- Gives a hand pump a threaded, airtight seat in the thin crown of a blowlamp tank.
- Datum: the outer face of a flat pressed in the crown, 26 mm across at its narrowest; heights are along the pump's axis, outward positive.
- Crown: 1 mm brass sheet with a 24 mm hole in the flat's centre.
- Pump collar: M22 × 1 male thread from −2.8 to +4.0 mm. Its hexagon face stands at +7.2 mm when tight.
- Between hexagon and bush lies a fibre washer, 26 mm outside, 22.2 mm inside, 1.5 mm thick.
- Loads: 7 N·m of tightening, 100 N of push along the pump, and 213 N of lift at 5.6 bar.
- Meets paraffin inside and weather outside. The pump is unscrewed for service.
- One per lamp, 20,000 a year.

One millimetre of sheet would hold a single turn of M22 × 1, so the thread needs a thicker ring. I turn it from C360 brass bar, which cuts cleanly and brazes to the crown.

The hexagon face at 7.2 mm less the 1.5 mm washer puts the top at 5.7 mm. The outside is 26 mm, so the washer is backed out to its edge apart from a 0.2 mm chamfer, and the ring just fits the flat.

A 23.9 mm spigot drops into the 24 mm hole, centres the bush and leaves a 0.1 mm braze gap on the diameter. It reaches 3.3 mm below the flat's face, just past the end of the collar's thread, so all 6.8 mm of that thread engages. The spigot's wall is 0.95 mm outside the thread, and the shoulder on the crown stiffens it. The thread runs right through, which suits one pass of a tap.

The part in OpenSCAD (millimetres):

```openscad
// Pump bush. Its z = 0 is the top of the crown's curve before the flat is pressed, 1.7 mm above the flat's face; z points outward.

$fn = 96;

PLAY = 0.1; // on the diameter of a soldered socket or a slip fit
BREAK = 0.4; // the lamp's usual chamfer on turned edges; this thin ring takes half
FLAT_SINK = 1.7; // flats pressed into the crown, on which the bushes seat all round
BUSH_SINK = 5;
PUMP_M = 22;
PUMP_HOLE = 24;
PUMP_BUSH_D = 26;
PUMP_BUSH_H = 4;
EPS = 0.01;

module bush_blank(hole, d, height) {
    spigot_r = (hole - PLAY) / 2;
    c = BREAK / 2;
    rotate_extrude()
        polygon([
            [0, -BUSH_SINK],
            [spigot_r - c, -BUSH_SINK],
            [spigot_r, -BUSH_SINK + c],
            [spigot_r, -FLAT_SINK],
            [d / 2, -FLAT_SINK],
            [d / 2, height - c],
            [d / 2 - c, height],
            [0, height]
        ]);
}

module bore() {
    translate([0, 0, -BUSH_SINK - EPS])
        cylinder(d = PUMP_M, h = BUSH_SINK + PUMP_BUSH_H + 2 * EPS);
}

difference() {
    bush_blank(PUMP_HOLE, PUMP_BUSH_D, PUMP_BUSH_H);
    bore();
}
```
